Design the piece that closes the bottom and lower front of a toy tipper's tray. Datum: underside of the floor at the front face, x rearward, z up.

Two card side pieces stand on it. Their outer faces are at y ±38 and their feet reach inward to y ±12.5, leaving the middle open. A tall front wall lies against the front face, with 5.4 mm holes for a 5 mm dowel at z 13.5 and y 0 and ±25. That wall's foot sits under the floor from x 0 to 25. A hinge leaf is attached underneath from x 75.5 to 100. The sides end at x 125 and their tops are at z 26.

The tray carries 50 g of loose load, which may include small pieces, at any point. It tips 31° to empty over the tail. The part must post flat within 220 × 160 mm, and pupils assemble it without tools. Yearly need: 10,000.

The side pieces leave a 25 mm opening along the middle, so the floor has to run the full length. I use one 0.5 mm card blank, die-cut with a single crease: a 125 mm flat leg for the floor and a 26 mm upright for the front.

The flat leg has no holes. Small pieces cannot drop through it. The upright has three 5.4 mm holes at 13.5 mm height, in line with the front wall's.

At 75 mm wide, the piece stays 0.5 mm inside each outer side face, so its cut edges do not project. Its plain surfaces are also the glue faces: the side pieces go on top, and the wall's foot and the hinge leaf go underneath. The load is only 0.5 N, and the glued side pieces stiffen the floor lengthwise.

CAD program (FreeCAD, mm):

```python
"""Cross angle. The origin is the brief's datum and z is up, but here the crease runs along x and the floor runs rearward along y.
Names that end in _X and _Z are places on the whole truck: forward from its middle, and up from the ground."""

import math
import FreeCAD as App
import Part
from FreeCAD import Vector

GRID = 25
MARGIN = GRID / 2  # hole to cut edge
HOLE_D = 5.4  # runs free on the 5 mm dowel, with the die 0.2 under and the dowel 0.1 over
CARD = 0.5
FOLD_R = CARD  # inside a crease
FOLD_OUT = FOLD_R + CARD
TO_FOLD = MARGIN + CARD  # hole to the outer face beyond a crease
ACROSS = 3  # holes across the truck
ALONG = 5  # holes along the chassis, and along the body
STRIP_W = ACROSS * GRID
WHEEL_D = 50
AXLE_Z = WHEEL_D / 2
DECK_Z = AXLE_Z + TO_FOLD
FRONT_X = TO_FOLD  # the front wall's outer face, ahead of the truck's middle
REAR_X = -(ALONG - 1) * GRID - MARGIN
UNDER_Z = DECK_Z + CARD  # underside of the floor, over the wall's foot and the hinge's upper leaf
FLOOR_Z = UNDER_Z + CARD
ROW_Z = FLOOR_Z + TO_FOLD  # lowest row of holes
BED_L = FRONT_X - CARD - REAR_X


def grid(count):
    return [(k - (count - 1) / 2) * GRID for k in range(count)]


def angle_section(flat, upright):
    """A crease in section: the outer corner at the origin, one leg along y and the other along z."""
    outer_mid = FOLD_OUT - FOLD_OUT * math.sqrt(0.5)
    inner_mid = FOLD_OUT - FOLD_R * math.sqrt(0.5)
    outer_start = Vector(0, 0, FOLD_OUT)
    outer_end = Vector(0, FOLD_OUT, 0)
    inner_start = Vector(0, FOLD_OUT, CARD)
    inner_end = Vector(0, CARD, FOLD_OUT)
    outer = Part.Arc(outer_start, Vector(0, outer_mid, outer_mid), outer_end).toShape()
    floor = Part.makePolygon([outer_end, Vector(0, flat, 0), Vector(0, flat, CARD), inner_start])
    inner = Part.Arc(inner_start, Vector(0, inner_mid, inner_mid), inner_end).toShape()
    wall = Part.makePolygon([inner_end, Vector(0, CARD, upright), Vector(0, 0, upright), outer_start])
    return Part.Face(Part.Wire([outer] + floor.Edges + [inner] + wall.Edges))


upright_row = ROW_Z - UNDER_Z

# its flat leg runs to the tail as a plain floor
section = angle_section(BED_L, upright_row + MARGIN)
section.translate(Vector(-STRIP_W / 2, 0, 0))
part = section.extrude(Vector(STRIP_W, 0, 0))

holes = [
    Part.makeCylinder(HOLE_D / 2, 3 * CARD, Vector(x, -CARD, upright_row), Vector(0, 1, 0))
    for x in grid(ACROSS)
]

result = part.cut(holes)
Part.show(result)
```
